- The slow shaft of a gearhead: takes torque from a gear and hands it to a wheel flange, which has its own bearing.
- Datum: the shaft's inner end; distances run toward the wheel.
- Bearings: bore 10 at 0 to 6 mm; bore 20 at 44 to 51 mm.
- Gear: bore 16, at 19 to 34 mm, key 5 x 5 x 12 in its middle.
- Another gear's teeth sweep to within 8.0 mm of this shaft's axis, from 7.5 to 13.5 mm.
- Lip seal for a 19 mm shaft at 54 to 61 mm, pushed on from the wheel's end.
- Flange: bore 18.02, from 71 mm on, key 6 x 6 x 25 at 71.5 to 96.5 mm.
- Torque 12.6 N·m at peak drive, 79 N·m in a skid; gear force 645 N and 4,040 N; up to 200 r/min, in grease.
- 6,000 a year.

At the 16 mm gear seat, 12.6 N·m gives 12,600 / 804 = 16 MPa in torsion before the keyway, and a skid 98 MPa. The gear force bends the seat too: at the gear's middle, between bearings 44.5 mm apart, 645 N gives 645 x 23.5 x 21 / 44.5 / 402 = 18 MPa, and a skid 111 MPa. Bending and torsion together come to 33 MPa, and to 203 MPa in a skid; normalised C45 yields at about 305 MPa. I take C45 for that, not a dearer alloy steel; the keyway in a skid is to be tested. I turn the shaft from both ends and mill the two keyways.

The neighbours set the steps. Beside the passing gear the shaft is 13 mm thick, which clears the teeth by 1.5 mm and still gives the small bearing a shoulder. A 23 mm collar, 10 mm long, stops the gear on one side and the large bearing on the other.

The seal gets a track of its own, 19 mm across, between the 20 mm bearing seat and the 18 mm end. A 15° cone leads up to it, so the lip slides on without folding over a sharp edge. The track is induction-hardened against wear and ground.

The end carries an M6 thread. Total length is 98.5 mm.

The model, in OpenSCAD:

```openscad
// Output shaft.

$fn = 96;
eps = 0.01;

LEAD_IN = 0.5;  // chamfer of bores, pilots and shaft ends
WHEEL_SEAT_OVER = 0.01;
PRESS = 0.002;  // of the diameter: hubs on their shafts
BEARING_6900 = [10, 22, 6];  // bore, outside diameter, width
BEARING_6804 = [20, 32, 7];
SHEET = 0.5;
SQUARE_SHEETS = 20;
BAND = SQUARE_SHEETS * SHEET;
MOTOR_GAP = 36;
REAR_L = 22;
FRONT_L = 18.5;
GEAR_2_W = 12;
GEAR_1_L = 13.5;
GEAR_2_BORE = 16;
GEAR_2_L = 15;
GEAR_2_GAP = 1;  // between the passing gear's hub and the teeth of this shaft's gear
KEY_2 = [5, 12, 3];  // width, length, depth in the shaft
KEY_3 = [6, 25, 3.5];
CASE_L = 59;
PLATE_SEAT = 8.5;
CASE_BOSS_Z = 46.5;
NOSE_L = 5;
SEAL_D = 19;
SEAL_CONE = 15;
// 90 mm gearhead shaft, 18 h7 x 42
SHAFT_D = 18;
SHAFT_OUT = 42;
END_TAP = 6;
END_TAP_L = 12;
Z_REAR = MOTOR_GAP / 2;
Z_BAND = Z_REAR + REAR_L;
Z_FRONT = Z_BAND + BAND;
Z_CASE = Z_FRONT + FRONT_L;
Z_PLATE = Z_CASE + PLATE_SEAT;
Z_CASE_BEARINGS = Z_CASE + CASE_BOSS_Z;
Z_ADAPTER = Z_CASE + CASE_L;
Z_GEAR_1 = Z_PLATE + 1.5;
Z_PINION_2 = Z_GEAR_1 + GEAR_1_L;
Z_GEAR_2 = Z_PINION_2 + GEAR_2_GAP + GEAR_2_W - GEAR_2_L;
Z_OUTPUT = Z_PLATE - BEARING_6900[2];
Z_KEY_2 = Z_GEAR_2 + GEAR_2_L / 2;
Z_KEY_3 = Z_ADAPTER + SHAFT_OUT - 2 - KEY_3[1] / 2;

// One end of a step: way is 1 at its start, -1 at its end.
function step_corner(step, other, z, way, edge) =
    let (
        r = step[0] / 2,
        c = min(len(step) > 2 ? step[2] : edge, max(step[0] - other, 0) / 2),
        long = len(step) > 3 ? c / tan(step[3]) : c
    )
    c <= 0.05 ? [[r, z]]
    : way > 0 ? [[r - c, z], [r, z + long]]
    : [[r, z - long], [r - c, z]];

// (radius, z) along a stepped shaft of (diameter, end, [chamfer], [its angle]); each outer corner is chamfered.
function shaft_corners(steps, edge = 0.3) =
    let (
        last = len(steps) - 1,
        corners = [
            for (k = [0:last])
                let (
                    before = k > 0 ? steps[k - 1] : [0, 0],
                    after = k < last ? steps[k + 1][0] : 0
                )
                each concat(
                    step_corner(steps[k], before[0], before[1], 1, edge),
                    step_corner(steps[k], after, steps[k][1], -1, edge)
                )
        ]
    )
    [for (k = [0:len(corners) - 1]) if (k == 0 || norm(corners[k] - corners[max(k - 1, 0)]) > 1e-6) corners[k]];

module stepped_shaft(steps) {
    rotate_extrude()
        polygon(concat([[0, 0]], shaft_corners(steps), [[0, steps[len(steps) - 1][1]]]));
}

// A closed keyway on +X.
module key_seat(key, shaft_d, z) {
    translate([shaft_d / 2 - key[2], 0, z])
        hull()
            for (side = [-1, 1])
                translate([0, 0, side * (key[1] - key[0]) / 2])
                    rotate([0, 90, 0])
                        cylinder(d = key[0], h = key[0]);
}

COARSE = 1;  // thread pitch of M6

function tap_drill_depth(depth) = depth + 2 * COARSE;

// A blind tapped hole down from z = 0: the thread, and the tap drill beyond it.
module tapped(d, depth) {
    core = (d - COARSE) / 2;
    end = -tap_drill_depth(depth);
    rotate_extrude()
        polygon([
            [0, eps], [d / 2, eps], [d / 2, -depth], [core, -depth],
            [core, end], [0, end - 0.6 * core]
        ]);
}

OUTPUT_L = Z_ADAPTER + SHAFT_OUT - Z_OUTPUT;
OUTPUT_STEPS = [
    [BEARING_6900[0] + WHEEL_SEAT_OVER, BEARING_6900[2]],
    [13, Z_GEAR_2 - Z_OUTPUT],
    [GEAR_2_BORE * (1 + PRESS), Z_GEAR_2 + GEAR_2_L - Z_OUTPUT],
    [23, Z_CASE_BEARINGS - Z_OUTPUT],
    [BEARING_6804[0] + WHEEL_SEAT_OVER, Z_CASE_BEARINGS + BEARING_6804[2] + LEAD_IN - Z_OUTPUT],
    [SEAL_D, Z_ADAPTER + NOSE_L + 1 - Z_OUTPUT, 1, SEAL_CONE],
    [SHAFT_D - 0.02, OUTPUT_L, LEAD_IN]
];

difference() {
    stepped_shaft(OUTPUT_STEPS);
    key_seat(KEY_2, GEAR_2_BORE, Z_KEY_2 - Z_OUTPUT);
    key_seat(KEY_3, SHAFT_D, Z_KEY_3 - Z_OUTPUT);
    translate([0, 0, OUTPUT_L])
        tapped(END_TAP, END_TAP_L);
}
```
